A full spray tank, with the battery on top, rests on four brackets, one on each of a drone's legs. Together they carry 24 kg, three quarters of it on the front two, and landings reach 3 g, so one bracket sees 265 N.

Datum: a point on the leg's axis, 0.3 mm above a brace fitting that is fixed to the leg after the bracket and can back it from below.

- The leg is an 18 mm round tube, leaning 18° so that its top is inboard.
- The tank offers a level seat facing down, 37 mm inboard of the datum and 1.7 mm above it, with an M4 thread in its middle.
- The seat lies in a pocket 32 mm wide; the pocket's end wall is 14 mm further inboard. The pocket's roof is 2 mm above the seat, and from there the tank's side rises, 13 mm outboard of the thread.
- The bracket slides up from the leg's foot after the tank is in place, and is then fixed.
- Wet with farm chemicals. 12,000 a year.

The bracket slides up the leg and is then fixed, which suggests a slit ring with a pinch bolt. The ring is 18 mm high and 24.4 mm across, with a drilled 18 mm bore, a 1.6 mm slit and an M3 bolt. It doesn't have to hold the tank by friction: under load it settles 0.3 mm onto the brace's fitting.

From the ring a tab reaches inboard, set 18° off square to the bore so that it is level under the tank. It is 6 mm thick, with a 4.5 mm hole at 37 mm, and ends 8 to 10 mm past the hole, clear of the pocket's wall. It narrows from 24 to 18 mm, well inside the pocket.

The 265 N bends the tab where it joins the ring, so gussets rise there to the ring's full height. Pockets between and beneath them keep the sections thin. Glass-filled nylon doesn't rust, but soaked it loses about half its strength and keeps some 90 MPa. That is enough: over the lower pockets, 9.4 mm from the hole, the 265 N gives 2,500 N mm on a section of about 85 mm³, or 30 MPa. The part is moulded along the leg's axis.

CAD program (FreeCAD, mm):

```python
"""Tank clamp. A slit collar with a level, ribbed tab that carries the tank; z runs up the leg."""

import math
import FreeCAD as App
import Part
from FreeCAD import Vector

DRAFT = 0.6
M3_CLEAR, M4_CLEAR = 3.4, 4.5
LEG_D = 18
LEG_LEAN = 18
SKID_X = 264
FOAM_D = 34
SKID_Z = FOAM_D / 2
BRACE_Z = 210
TEE_L = 40
TEE_GAP = 0.3
TANK_CLAMP_H, TAB_T, PINCH_X, PINCH_Y = 18, 6, 15.5, 3.7
LEDGE_SCREW_X = 158
LUG_Z = 233
NUT_FLANGE = 2
ALONG_Y = App.Placement(Vector(), App.Rotation(Vector(0, 0, 1), Vector(1, 0, 0), Vector(0, 1, 0)))


def outline(corners, z=0, inset=0):
    """A wire at height z through corners (x, y) or (x, y, radius), moved inward by inset."""
    if sum(a[0] * b[1] - b[0] * a[1] for a, b in zip(corners, corners[1:] + corners[:1])) < 0:
        corners = corners[::-1]
    points = [Vector(c[0], c[1], z) for c in corners]
    ends, arcs = [], []
    for i, corner in enumerate(corners):
        u = (points[i] - points[i - 1]).normalize()
        v = (points[(i + 1) % len(points)] - points[i]).normalize()
        inward = Vector(-u.y - v.y, u.x + v.x, 0)
        p = points[i] + inward * (inset / (1 + u.dot(v)))
        if len(corner) == 3:
            radius = corner[2] - inset
            half = u.getAngle(v) / 2
            setback = radius * math.tan(half)
            middle = p + (v - u).normalize() * (radius / math.cos(half) - radius)
            first, last = p - u * setback, p + v * setback
            arcs.append(Part.Arc(first, middle, last).toShape())
        else:
            first = last = p
            arcs.append(None)
        ends.append((first, last))
    edges = []
    for i, arc in enumerate(arcs):
        if arc:
            edges.append(arc)
        edges.append(Part.LineSegment(ends[i][1], ends[(i + 1) % len(ends)][0]).toShape())
    return Part.Wire(edges)


def rectangle(x0, x1, y0, y1, radius=0):
    return [(x, y, radius) if radius else (x, y) for x, y in ((x0, y0), (x1, y0), (x1, y1), (x0, y1))]


def slope(angle):
    return math.tan(math.radians(angle))


def prism(corners, start, end, taper=0):
    """The outline extruded from start to end along z, narrowing by the draft angle."""
    if taper:
        inset = abs(end - start) * slope(taper)
        return Part.makeLoft([outline(corners, start), outline(corners, end, inset)], True, True)
    return Part.Face(outline(corners, start)).extrude(Vector(0, 0, end - start))


def up_leg(z):
    """How far a height lies along a leg from the skid's axis."""
    return (z - SKID_Z) / math.cos(math.radians(LEG_LEAN))


SOCKET_FACE = App.Placement(Vector(), App.Rotation(Vector(0, 1, 0), LEG_LEAN))  # level, in a leg's own frame
CLAMP_AT = up_leg(BRACE_Z) + TEE_L / 2 + TEE_GAP  # the brace's tee backs a tank clamp from below
TAB_HOLE = (LEDGE_SCREW_X - SKID_X + CLAMP_AT * math.sin(math.radians(LEG_LEAN)), 0)
TAB_Z = LUG_Z - NUT_FLANGE - TAB_T - SKID_Z - CLAMP_AT * math.cos(math.radians(LEG_LEAN))
drilled = True

top, tip, knee = TAB_Z + TAB_T, TAB_HOLE[0] - 7, TAB_HOLE[0] + 14.5

pockets = []  # under the tab, and between the gussets
above = Part.makeBox(100, 100, 100, Vector(-50, -50, top - 3.5)).transformed(SOCKET_FACE.toMatrix())
collar = Part.makeCylinder((LEG_D + 5) / 2, 20)
for way in (1, -1):
    pockets.append(prism(rectangle(-29, -21.5, way * 1.5, way * 8, 1), -20, 20, 1).cut(above))
    pockets.append(prism(rectangle(-19, 0, way * 1.5, way * 8), 20, 3.5, 1).cut(collar))

tab = prism([(-2, -12), (-2, 12), (-26, 12), (tip, 9, 6), (tip, -9, 6), (-26, -12)], 0, TANK_CLAMP_H, DRAFT)
side = prism([(TAB_Z, -60), (top, -60), (top, knee, 6), (20, knee + 3), (20, 10), (TAB_Z, 10)], -20, 20)
tab = tab.common(side.transformed((SOCKET_FACE * ALONG_Y).toMatrix()))
tab = tab.cut(pockets)

radius = (LEG_D + 6.4) / 2
clamp = Part.makeCone(radius, radius - TANK_CLAMP_H * slope(1), TANK_CLAMP_H)
lugs = prism(rectangle(8, PINCH_X + 4.5, -PINCH_Y, PINCH_Y, 1), 0, TANK_CLAMP_H, DRAFT)
clamp = clamp.fuse(lugs).fuse(tab).removeSplitter()

radius = (LEG_D - 0.2) / 2
clamp = clamp.cut(Part.makeCone(radius, radius - (TANK_CLAMP_H + 5) * slope(DRAFT), TANK_CLAMP_H + 5, Vector(0, 0, -5)))
clamp = clamp.cut(prism(rectangle(0, 30, -0.8, 0.8), 0, TANK_CLAMP_H, -DRAFT))
if drilled:
    clamp = clamp.cut(Part.makeCylinder(LEG_D / 2, TANK_CLAMP_H + 5, Vector(0, 0, -5)))
    clamp = clamp.cut(Part.makeCylinder(M3_CLEAR / 2, 20, Vector(PINCH_X, -10, TANK_CLAMP_H / 2), Vector(0, 1, 0)))
    tab_bore = Part.makeCylinder(M4_CLEAR / 2, TAB_T + 2, Vector(TAB_HOLE[0], TAB_HOLE[1], TAB_Z - 1))
    clamp = clamp.cut(tab_bore.transformed(SOCKET_FACE.toMatrix()))

result = clamp.removeSplitter()
Part.show(result)
```
